Pressing this button with a thumb frees an actuator's gears. Heights count from the top of the gland that guides it.

- Gland: 6.6 mm bore reaching down to -7.6 mm, 9.6 mm outside.
- An acetal rod comes up inside the gland to -2.3 mm. The button must be joined to it permanently, from above, in its bore of about 3.4 mm.
- An O-ring of 4 x 1.5 mm sits directly above the rod and must seal the bore throughout the stroke.
- Stroke 5.2 mm, ended by the gland's top. The button then twists 10° clockwise, seen from above.
- The cover's top is at 5.8 mm. The well round the button is 13 mm wide at its inner end, 10.8 mm from the axis, and widens to 18 mm at the cover's side, 11.8 mm from the axis, where it is open. It lies askew: seen from above with that side away from the viewer, it reaches 7.3 mm left and 5.6 mm right of the axis at the inner end, and 8.2 mm left and 10.2 mm right at the cover's side. Its floor is at -2.2 mm.
- IP54, indoors. Quantity: 10,000 a year.

The rod is acetal, so the button is too, and the two are welded ultrasonically. A peg, 4 mm long, goes into the rod. A plain 3.34 mm peg would have nothing to melt in the 3.4 mm bore. So the peg's upper 2 mm are 3.8 mm thick, of which 0.2 mm a side melts, and its lower 2 mm are 3 mm thick, to lead it in and leave room for the melt.

Above the peg a neck of 4.1 mm carries the O-ring. The gap to the gland is 1.25 mm, which squeezes the 1.5 mm ring by 17%. Pressed right down, the ring is still inside the bore. Crossed ribs, 6.3 mm wide, guide the button in the gland as it goes down.

A round recess in the underside goes over the gland, and its floor meets the gland's top after 5.2 mm, which ends the stroke. The plan widens from 11 to 15.6 mm. The twist swings its outer end 2 mm to the right (11.8 mm × sin 10°) and its inner end 1.7 mm to the left. The well reaches further on just those sides, so the button has room to twist. The top rises 2 mm toward the outer end, where the thumb presses, and that thick end is cored from below.

CAD program (build123d, mm):

```python
"""Release button.

Heights count from the actuator's mounting face, which puts the gland's top at 88.2.
x and y count from the actuator's output shaft; the button's axis is at AT[2].
"""

import math
from build123d import *

REAR_X = -142
UNIT_W = 64
UNIT_TOP = 94
BUTTON_Z = 92
STROKE = 5.2
ROD_TOP = 85.9
ROD_NECK = 4.1
ROD_GLAND = 6.6
GLAND_TOP = 88.2
MODULES = (0.5, 0.5, 0.6, 0.8, 1, 1.5)
WHEELS = (42, 51, 54, 51, 54, 66)
PINION = 12
BEARINGS = (-46, -8, 61, 121, 195, 190)  # direction from each wheel to its pinion


def polar(r, angle, origin=(0, 0)):
    return origin[0] + r * math.cos(math.radians(angle)), origin[1] + r * math.sin(math.radians(angle))


AT, PHASE = {6: (0, 0)}, {6: BEARINGS[5] - 45}  # axis and turn of each gear: 0 is the motor, 6 the sector
for n in range(5, -1, -1):
    AT[n] = polar(MODULES[n] * (WHEELS[n] + PINION) / 2, BEARINGS[n], AT[n + 1])
    PHASE[n] = (BEARINGS[n] + 180 + (180 + WHEELS[n] * (BEARINGS[n] - PHASE[n + 1])) / PINION) % 360


def outline(points, radius=0, inset=0):
    """A polygon with rounded corners, drawn in by inset."""
    with BuildSketch() as shape:
        Polygon(*points, align=None)
        if inset:
            offset(amount=-inset, kind=Kind.INTERSECTION)
        if radius:
            fillet(shape.vertices(), radius)
    return shape.sketch


def rect(x0, x1, y0, y1, radius=0):
    return outline([(x0, y0), (x1, y0), (x1, y1), (x0, y1)], radius)


def circle(d, at=(0, 0)):
    return Pos(*at) * Face(Wire.make_circle(d / 2))


def drafted(sketch, z0, z1, angle=0):
    """The sketch extruded from z0 to z1; its sides lean in by angle on the way."""
    solids = [Solid.extrude(Pos(0, 0, z0) * face, (0, 0, z1 - z0)) for face in sketch.faces()]
    if angle:
        start = Plane((0, 0, z0), z_dir=(0, 0, z1 - z0))
        solids = [s.draft([f for f in s.faces() if abs(f.normal_at().Z) < 0.01], start, angle) for s in solids]
    return solids[0] if len(solids) == 1 else Compound(solids)


def along_x(points, x0, x1):
    """Points (y, z) extruded along x."""
    return Plane.YZ * drafted(outline(points), x0, x1)


def button_plan(play=0):
    x = AT[2][0]
    return outline([(x - 5.5, 10.5), (x + 5.5, 10.5), (x + 7.8, UNIT_W / 2), (x - 7.8, UNIT_W / 2)], 1, -play)


side = [(10, BUTTON_Z), (33, BUTTON_Z), (33, UNIT_TOP + 2), (23, UNIT_TOP + 2), (10, UNIT_TOP)]
with BuildPart() as button:
    add(drafted(button_plan(), BUTTON_Z, UNIT_TOP + 2, 1.5))
    add(along_x(side, 2 * REAR_X, 0), mode=Mode.INTERSECT)
    x = AT[2][0]
    add(drafted(rect(x - 5, x + 5, 24.5, 30, 1), BUTTON_Z, BUTTON_Z + 2, 2), mode=Mode.SUBTRACT)
    with Locations(AT[2]):  # room for the gland, ribs that guide, the O-ring's neck, and a peg for the weld
        stop = GLAND_TOP + STROKE
        add(drafted(circle(ROD_GLAND + 3.5), BUTTON_Z, stop, 2), mode=Mode.SUBTRACT)
        add([drafted(Rot(0, 0, a) * rect(-3.15, 3.15, -0.6, 0.6), stop, ROD_TOP + 2, 0.5) for a in (0, 90)])
        add(drafted(circle(ROD_NECK), ROD_TOP, stop, -0.5))
        add([drafted(circle(3.8), ROD_TOP, ROD_TOP - 2, 0.5), drafted(circle(3), ROD_TOP - 2, ROD_TOP - 4, 0.5)])  # the thick half melts into the rod's bore, the thin half leads it in

result = button.part
```
